A 3D printer melts 3 mm ABS filament in a heated block and lays it down in fine lines, about 0.4 to 0.5 mm wide. This part shapes the line.

Heights are from the heater block's underside, up positive.
- The block is aluminium and has an M6 thread right through it.
- A steel barrel comes down that thread and ends at z = 5.5 with a flat face and a 3.2 mm bore. The joint with it must not leak melt.
- The tip must lie at z = -7, level with a second nozzle.
- Melt at up to 260 °C, pushed with up to 80 N.
- The part should conduct heat well, right to the tip.
- It is changed from below with an ordinary spanner.

One per machine, 20 a year.

Brass conducts heat well, stands 260 °C and cuts cleanly, which matters for a 0.4 mm hole. Turning from hexagon bar leaves the spanner flats, 8 mm across, ready made.

The nozzle is 12.5 mm long: a 2.5 mm cone, 4 mm of hexagon and 6 mm for the M6 end. With its tip at -7 mm, the hexagon's shoulder stays 0.5 mm below the block. Tightening therefore presses the nozzle against the barrel, and not against the block, and closes the joint where melt could escape. It is done at 260 °C, with a second spanner holding the block: aluminium grows more than brass and steel, so a joint tightened cold goes slack when hot. A 1.5 mm relief beside the shoulder lets the threading tool run out. The 4.5 mm of thread left sees about 80 / (π × 4.8 × 4.5) = 1.2 MPa from the melt, and ten times that from tightening: 1 N m presses the faces together with about 1000 / (0.2 × 6) = 830 N, which is 12 MPa in the thread and little for brass. The weak spot is the relief, where the wall is only 0.7 mm and takes the spanner's torque: 16 × 1000 × 4.6 / (π × (4.6⁴ - 3.2⁴)) = 68 MPa of shear at 1 N m. That is enough torque; a hard pull can twist the nozzle off.

A 3.2 mm bore continues the barrel's without a step and ends in the drill's cone. Only about the last 1 mm is 0.4 mm wide, which keeps the resistance low and the small drill short. A flat 1.6 mm wide round the hole smooths the line.

The part in CadQuery (millimetres):

```python
"""Fine nozzle. Origin at its tip, 7 mm below the heater block's underside; z points up."""

import math
import cadquery as cq

BARREL_BORE = 3.2
NECK_D = 4.6
NOZZLE_AF, NOZZLE_CONE, NOZZLE_HEX, NOZZLE_THREAD_L, NOZZLE_TIP = 8, 2.5, 4, 6, 1.6
FINE_ORIFICE = 0.4


def hexagon(flats, depth):
    """A hexagonal bar along z, with a corner on +x."""
    r = flats / 2 / math.cos(math.radians(30))
    corners = [(r * math.cos(math.radians(a)), r * math.sin(math.radians(a))) for a in range(0, 360, 60)]
    return cq.Workplane("XY").polyline(corners).close().extrude(depth)


def turned(points):
    """A profile of radii and heights, revolved about z."""
    return cq.Workplane("XZ").polyline(points).close().revolve(360, (0, 0, 0), (0, 1, 0))


NOZZLE_L, NOZZLE_LAND, NOZZLE_RELIEF = NOZZLE_CONE + NOZZLE_HEX + NOZZLE_THREAD_L, 1, 1.5
orifice = FINE_ORIFICE

hole, shoulder, corner, c = BARREL_BORE / 2, NOZZLE_CONE + NOZZLE_HEX, 5, 0.5
cone = hole / math.tan(math.radians(59))  # the drill's point
profile = [
    (0, 0),
    (NOZZLE_TIP / 2, 0),
    (NOZZLE_TIP / 2 + NOZZLE_CONE, NOZZLE_CONE),
    (corner, NOZZLE_CONE),
    (corner, shoulder),
    (NECK_D / 2, shoulder),
    (NECK_D / 2, shoulder + NOZZLE_RELIEF),
    (3, shoulder + NOZZLE_RELIEF),
    (3, NOZZLE_L - c),
    (3 - c, NOZZLE_L),
    (hole, NOZZLE_L),
    (hole, NOZZLE_LAND + cone),
    (0, NOZZLE_LAND),
]
tip = (
    hexagon(NOZZLE_AF, NOZZLE_L)
    .intersect(turned(profile))
    .cut(cq.Workplane("XY").circle(orifice / 2).extrude(NOZZLE_CONE))
)

result = tip
```
